Pupils build their robot on this top deck of a round car, which carries 1 kg of batteries, boards and sensors indoors and is knocked about in daily use. It rests on four posts with M3 threads, at (±71.5, ±47.8) mm from its middle, and must stay inside a 220 mm circle as the car turns about a point 2.5 mm behind the middle. Cables with plugs of 7.3 by 5.7 mm come up from below at several places, everything fitted uses M3 screws, and the yearly need is 5,000.

With only flat interfaces and many holes to make, I cut this deck by laser from 3 mm plywood, as a plain 190 mm disc, which sweeps 195.

All 10 N in the middle of the 143 mm between posts would bend it by 10 × 143 / 4 = 358 N mm. The section through the 38 mm centre hole keeps about 139 mm of wood, so the stress is 358 / (139 × 3² / 6) = 1.7 MPa.

The centre hole takes bundles of cable, and four 15 mm holes pass single plugs with room to turn them. M3 clearance holes of 3.2 mm stand every 11.25° on an 86 mm radius along the front and rear, except on the centre line at the rear. The posts use the fifth from the centre line on each side, and the rest are free for sensors. Two rows of five at 9.5 mm pitch take boards. There is also a close row of five at the rear edge, and a pattern of 28.5 by 23.5 mm beside it.

CAD program (CadQuery, mm):

```python
"""Upper deck."""

import math
import cadquery as cq

DECK_D = 190
PLY = 3
SCREW_HOLE = 3.2  # M3 clearance
CENTRE_HOLE = 38
CABLE_HOLE = 15
CABLE_X, CABLE_NEAR, CABLE_FAR = 38, 38, 57
RIM_R, RIM_STEP, POST_PLACE = 86, 11.25, 5  # the posts take the fifth rim hole on each side
ROW_Y, ROW_PITCH, ROW_HOLES = 38, 9.5, 5
SENSOR_Y, SENSOR_PITCH = 88, 4.8
CASTER_Y, CASTER_HOLES = 65.5, (28.5, 23.5)
PLATE_HOLES = [(i * CASTER_HOLES[0] / 2, j * CASTER_HOLES[1] / 2) for i in (-1, 1) for j in (-1, 1)]


def polar(r, degrees):
    return r * math.cos(math.radians(degrees)), r * math.sin(math.radians(degrees))


def rim_hole(place, end):
    """Hole number place, counted from the centre line at the front (end -1) or the rear (end 1)."""
    y, x = polar(RIM_R, place * RIM_STEP)
    return x, end * y


def deck_disc(sensor_end, caster_ends):
    """The disc with all its holes; the tight row of sensor holes lies at sensor_end (-1 front, 1 rear)."""
    cables = [(i * CABLE_X, sensor_end * y) for i in (-1, 1) for y in (CABLE_NEAR, -CABLE_FAR)]
    rim = [rim_hole(k, end) for end in (-1, 1) for k in range(-POST_PLACE, POST_PLACE + 1) if k or end != sensor_end]
    sensors = [((i - (ROW_HOLES - 1) / 2) * SENSOR_PITCH, sensor_end * SENSOR_Y) for i in range(ROW_HOLES)]
    casters = [(x, end * CASTER_Y + y) for end in caster_ends for x, y in PLATE_HOLES]
    return (
        cq.Workplane("XY")
        .circle(DECK_D / 2)
        .extrude(PLY)
        .cut(cq.Workplane("XY").circle(CENTRE_HOLE / 2).extrude(PLY))
        .cut(cq.Workplane("XY").pushPoints(cables).circle(CABLE_HOLE / 2).extrude(PLY))
        .cut(cq.Workplane("XY").pushPoints(rim + sensors + casters).circle(SCREW_HOLE / 2).extrude(PLY))
        .cut(cq.Workplane("XY").rarray(ROW_PITCH, 2 * ROW_Y, ROW_HOLES, 2).circle(SCREW_HOLE / 2).extrude(PLY))
    )


result = deck_disc(1, [1])
```
